- Slides up and down in a laser head to set the focus, with the lens holder on its lower end.
- Datum: the axis of an M4 stop screw in the barrel round it; heights are with the tube fully raised.
- Barrel: bore 24 mm, from -13 to +61 mm. The stop screw's tip stands 10 mm from the tube's axis and must end a stroke of 44 mm downward. An M4 thumb screw, at the same height but a quarter turn round, locks the tube.
- Lens holder: screws on with M22 x 1, and its upper face seats at -15 mm. Inside it, the ring that holds the lens reaches up to -23.5 mm.
- A mirror's cell hangs down to +74 mm.
- A laser beam of up to 11 mm passes down the middle.
- 60 a year.

The tube must slide without rocking, at both ends of its stroke. Its outside is 23.95 mm, for 0.05 mm of play in the barrel, and it reaches from the holder's seat at -15 up to +65 mm. Lowered by 44 mm, it still has 34 mm inside the barrel, and the thumb screw still bears on it.

It is turned from 6061-T6 bar and black anodised. Below the shoulder come a 2 mm relief and 6 mm of M22 x 1 thread, so that the holder seats on the shoulder and not on the thread's run-out. The thread ends at -23 mm, 0.5 mm above the lens's ring.

The stop screw runs in a milled slot, 4.2 mm wide and 44 mm long between centres, which also keeps the tube from turning. Its floor lies 9.5 mm from the axis, 0.5 mm clear of the screw. With a 17 mm bore, 1 mm of wall remains there, and the beam has 3 mm of room all round.

The part in CadQuery (millimetres):

```python
"""Lens tube, fully raised. Its axis is the z axis, and the stop screw's axis lies at z = 1025 (LOCK_Z)."""

import cadquery as cq

BARREL_D = 36
BARREL_BORE = 24
FOCUS = 44
LOCK_Z = 1025
LENS_TUBE_L = 80
RAY_BORE = 17
HOLDER_Z = (966, 1010)
LENS_THREAD = 22


def turned(profile):
    """Revolves corners of (diameter, z) about Z."""
    return (
        cq.Workplane("XZ")
        .polyline([(d / 2, z) for d, z in profile])
        .close()
        .revolve(360, (0, 0, 0), (0, 1, 0))
    )


GUIDE_SLOT = (4.2, 9.5)  # width; its floor from the axis


def lens_tube_profile():
    d, shoulder = BARREL_BORE - 0.05, HOLDER_Z[1]
    low, top = shoulder - 8, shoulder + LENS_TUBE_L
    return [(RAY_BORE, low), (LENS_THREAD - 1.4, low), (LENS_THREAD, low + 0.7), (LENS_THREAD, shoulder - 2), (20.5, shoulder - 2), (20.5, shoulder), (d, shoulder), (d, top - 0.5), (d - 1, top), (RAY_BORE, top)]


tube = turned(lens_tube_profile())  # M22 x 1 at the bottom
guide_slot = (
    cq.Workplane("YZ", origin=(-BARREL_D, 0, LOCK_Z + FOCUS / 2))
    .slot2D(FOCUS + GUIDE_SLOT[0], GUIDE_SLOT[0], 90)
    .extrude(BARREL_D - GUIDE_SLOT[1])
)

result = tube.cut(guide_slot)
```
